We need the axle of a running robot's knee, 120 a year. It stands still in the thigh while the shin turns on it.

Measure from the leg's middle plane. The thigh has a cheek on each side, from 27.5 to 34, with a bore of 20 H7. Between them the shin runs on two tapered roller bearings of 20 bore, whose inner rings lie from 14 to 26. Seals and spacers fill the gap to the cheeks; the spacers are faced to measure at assembly, to set the bearings' preload. A cap 3 thick and 40 across covers each end, with a central hole for a countersunk M6 × 16 screw.

The axle must slide in from the side at assembly, and let the caps hold the cheeks against the bearing stack. The knee's linkage and the step together press on it with 11 kN, shared almost equally by the bearings.

Each bearing passes about 5.8 kN to the pin, some 10.75 mm from the middle of its cheek. That bends a 20 mm bar to about 80 MPa, so solid 42CrMo4 as sold is ample. The rollers run on their own rings, and the pin needs no hard skin.

It is 19.98 across, to slide through cheeks and bearings, with 0.6 mm chamfers to lead it in. It is 68 long, exactly the distance over the cheeks, so each cap comes down on the pin's end as well as on its cheek. The pin thus ties the two cheeks together.

An M6 thread 15 deep in each end takes the 13 mm of screw that pass the cap. The screw's head is 3.72 high and reaches 0.72 into the pin, where it is still 7.44 across. The countersunk mouth is 8.5 across and leaves it 0.53 of depth. A mouth of 7.5 would leave only 0.03, and a cap countersunk slightly too deep would then let the head seat on the pin and stay loose itself. The pin is turned, tapped at both ends and blackened.

The model, in build123d:

```python
"""Knee pin. Both caps are drawn hard on to its ends."""

import math
from collections import namedtuple
from build123d import *

PITCH = {2: 0.4, 2.5: 0.45, 3: 0.5, 4: 0.7, 5: 0.8, 6: 1, 8: 1.25}
CHEEK_OUT = 34
KNEE_PIN = 20
X, Y, Z = Vector(1, 0, 0), Vector(0, 1, 0), Vector(0, 0, 1)
CUT = Mode.SUBTRACT
Bore = namedtuple("Bore", "kind d depth through head sunk cone fit", defaults=(True, 0, 0, 0, "H7"))


def at(x, y, z, out=Z, clock=None):
    """A place whose z points along out, and whose x points along clock."""
    out = Vector(out)
    return Plane((x, y, z), x_dir=clock if clock is not None else (Y if abs(out.X) > 0.9 else X), z_dir=out).location


def joined(runs):
    """A face from corners, chamfers and arcs (one, two or three points each), with straight lines between them."""
    edges = []
    for run, following in zip(runs, runs[1:] + runs[:1]):
        if len(run) > 1:
            edges.append(Edge.make_three_point_arc(*run) if len(run) == 3 else Edge.make_line(*run))
        if (run[-1] - following[0]).length > 1e-6:
            edges.append(Edge.make_line(run[-1], following[0]))
    face = Face(Wire(edges))
    return face if face.normal_at().Z > 0 else -face


def outline(points, radius=0):
    """A polygon. A third number rounds that corner, or chamfers it if negative."""
    runs = []
    for k, point in enumerate(points):
        r = point[2] if len(point) > 2 else radius
        here = Vector(*point[:2])
        a, b = ((Vector(*points[j % len(points)][:2]) - here).normalized() for j in (k - 1, k + 1))
        half = math.radians(a.get_angle(b)) / 2
        if r > 0:
            runs.append([here + a * (r / math.tan(half)), here + (a + b).normalized() * (r / math.sin(half) - r), here + b * (r / math.tan(half))])
        else:
            runs.append([here - a * r, here - b * r] if r else [here])
    return joined(runs)


def half_section(profile):
    return Plane.XZ * outline([(p[0] / 2, *p[1:]) for p in profile])


def turned(profile, mode=Mode.ADD):
    """Revolves a profile of (diameter, z) about z."""
    revolve(half_section(profile), Axis.Z, mode=mode)


def sleeve(bore, outside, z0, z1, edge=0):
    turned([(bore, z0, -edge if bore else 0), (outside, z0, -edge), (outside, z1, -edge), (bore, z1, -edge if bore else 0)])


def holes(places, bore):
    """Sinks one kind of hole at each place; z of a place points out of the metal."""
    d, depth = bore.d, bore.depth
    mouth = [(bore.head, 0), (bore.head, -bore.sunk), (d, -bore.sunk)] if bore.sunk else [(bore.cone, 0), (d, (d - bore.cone) / 2)] if bore.cone else [(d, 0)]
    end = [(d, -depth), (0, -depth)]
    if not bore.through:
        core, deeper = (d - PITCH[d], depth + 2 * PITCH[d]) if bore.kind == "tap" else (d - 0.2, depth + 1) if bore.kind == "ream" else (d, depth)
        end = ([(d, -depth), (core, -depth)] if core < d else []) + [(core, -deeper), (0, -deeper - core / 2 / math.tan(math.radians(59)))]
    with Locations(*places):
        add(Solid.revolve(half_section([(0, 0), *mouth, *end]), 360, Axis.Z), mode=CUT)


half = CHEEK_OUT
with BuildPart() as p:
    sleeve(0, KNEE_PIN - 0.02, -half, half, 0.6)
    holes([Pos(0, 0, half), at(0, 0, -half, -Z)], Bore("tap", 6, 15, through=False, cone=8.5))  # the mouths clear the screws' heads, which reach through the caps

result = p.part
```
